Oil at up to 3 MPa must not creep round the ends of a turning 8 mm hub in a hydraulic actuator, and a floating washer at each end, 800 a year in all, has to stop it at low friction. With the hub's end face as datum, the chamber's floor lies 0.1 mm behind it and opens into an 8 mm seat; a 5.6 mm collar on the hub and then a bush nose of the same diameter pass through the washer, the collar having a 0.2 mm fillet at its root, and a 6 x 1 O-ring, held to 0.8 mm against a shoulder 1.8 mm from the datum, presses from behind. During assembly the washer leads the hub past a rubber lip that reaches in to 3.83 mm radius and has to be lifted to 4 mm.

PTFE runs on steel with little friction and is soft enough to seal at its rim, so the washer is turned from PTFE rod, with face, rim and bore in one chucking.

The shoulder lies 1.8 mm from the hub and the O-ring keeps 0.8 mm, so the washer is 1 mm thick. The ring's 0.2 mm of squeeze then takes up wear.

The rim is 8.05 mm, 0.05 mm tight in its seat, which seals it there and still lets it slide. A 5.7 mm bore clears collar and nose, and a 0.2 mm chamfer clears the collar's fillet.

The back has a cone 0.45 mm long that narrows to 3.78 mm radius. That starts inside the rubber lip and lifts it onto the hub. It leaves 0.55 mm of full rim, of which 0.45 mm lies in the seat.

CAD program (build123d, mm):

```python
"""Hub washer. Floating face seal for one end of the hub, which lies at z = 0. It bears no thrust. Oil that seeps in from
the high side fills its bore and, through the bush's pores, its back, and presses it shut toward the low side"""

from build123d import *

HUB_D = 8
SHOULDER_R = 0.2
COLLAR_D = 5.6
WASHER_T = 1
WASHER_D = HUB_D + 0.05  # its rim seals in the seat, and slides there with 2 N
WASHER_BORE = COLLAR_D + 0.1
WASHER_LEAD, WASHER_LEAD_L = 0.25, 0.45  # 29 degree cone on its back: leads the hub past the rubber lip, and then lies in the seat
UP = (Align.CENTER, Align.CENTER, Align.MIN)
DOWN = (Align.CENTER, Align.CENTER, Align.MAX)


def rims(part, d, *heights):
    """The circular edges of diameter d at these heights."""
    circles = part.edges().filter_by(GeomType.CIRCLE)
    return [e for e in circles if abs(2 * e.radius - d) < 1e-4 and any(abs(e.arc_center.Z - z) < 1e-4 for z in heights)]


with BuildPart() as washer:
    Cylinder(WASHER_D / 2, WASHER_T - WASHER_LEAD_L, align=UP)
    with Locations((0, 0, WASHER_T)):
        Cone(WASHER_D / 2, WASHER_D / 2 - WASHER_LEAD, WASHER_LEAD_L, align=DOWN)
    Hole(WASHER_BORE / 2)
    chamfer(rims(washer, WASHER_BORE, 0), SHOULDER_R)

result = washer.part
```
